- Contact pin for the octal plug of a vacuum gauge. It links the cable's socket to a soldered lead inside.
- Socket side, to IEC 60067: Ø2.36, reaching 11.1 mm above the plug's face, with a rounded tip. The socket must seat flat on that face.
- Plug base: glass-filled PBT, 4 mm thick here. Its hole is Ø2.3, with a counterbore Ø3.6 × 0.8 deep in the face.
- Below the base there is room for Ø3.7 round the pin's axis, and 16 mm of depth for the lead.
- Lead: one AWG24 copper wire, soldered from below, on seven of the eight pins; the eighth is free.
- Electrical: up to 2 A, and up to 225 V DC.
- Force: the socket pulls off with 80 N, shared by eight pins, so 10 N each. Pushing it on loads the pin the other way.
- Air at 0 to 50 °C, and 80 °C during bakes with the cable off.
- Eight per gauge, 24,000 a year.

At 24,000 a year, and with a bead wider than the shank, cold heading suits this pin: it gathers the bead from wire instead of cutting the rest away. C260 brass is ductile enough for that and for staking later. Nickel plating gives a clean contact and takes solder.

The contact end follows the standard, Ø2.36 × 11.1 mm, with a 0.8 mm tip radius to lead it into the socket. The same diameter continues through the base, 0.06 mm over its hole, so the pin presses in tight. A plain shank would stretch the hole by 2.6%, about what glass-filled PBT bears before it cracks. So the shank has a straight knurl, Ø2.36 over its crests and under Ø2.3 at its roots, and only the crests bite. The program doesn't draw the knurl.

A bead of Ø3.4 × 0.8 mm takes the push. It fills the counterbore's depth and ends flush, so the socket still seats on the face. Below the base the tail is staked out to Ø3.2 × 0.4 mm, which holds against the pull: 10 N on 3.9 mm² of plastic is 2.6 MPa.

The tail is hollow, Ø1.4 and 2.4 mm deep as staked. The 0.48 mm wall can be flared, and the hole then serves as the solder cup for the lead.

The part in build123d (millimetres):

```python
"""Plug pin. As staked; with a tail length, as it is before staking. The shank under the bead has a straight knurl, drawn here as a plain cylinder over its crests."""

from build123d import *

PLUG_PIN_D = 2.36
PLUG_PIN_L = 11.1
TIP_R = 0.8
DECK_T = 4
BEAD_D = 3.4
BEAD_H = 0.8
TAIL_BORE, TAIL_DEPTH, FLARE_D, FLARE_T = 1.4, 2, 3.2, 0.4
UP = (Align.CENTER, Align.CENTER, Align.MIN)
DOWN = (Align.CENTER, Align.CENTER, Align.MAX)


def rim(part, d, z):
    """The circular edge of that diameter at that height."""
    return [e for e in part.edges().filter_by(GeomType.CIRCLE)
            if abs(e.radius - d / 2) < 0.01 and abs(e.arc_center.Z - z) < 0.01]


tail = None

end = -DECK_T - (tail or FLARE_T)
with BuildPart() as pin:
    with Locations((0, 0, end)):
        Cylinder(PLUG_PIN_D / 2, PLUG_PIN_L - end, align=UP)
        if not tail:
            Cylinder(FLARE_D / 2, FLARE_T, align=UP)
    fillet(rim(pin, PLUG_PIN_D, PLUG_PIN_L), TIP_R)
    Cylinder(BEAD_D / 2, BEAD_H, align=DOWN)
    with Locations((0, 0, TAIL_DEPTH - DECK_T)):  # solder cup
        Cylinder(TAIL_BORE / 2, DECK_T, align=DOWN, mode=Mode.SUBTRACT)

result = pin.part
```
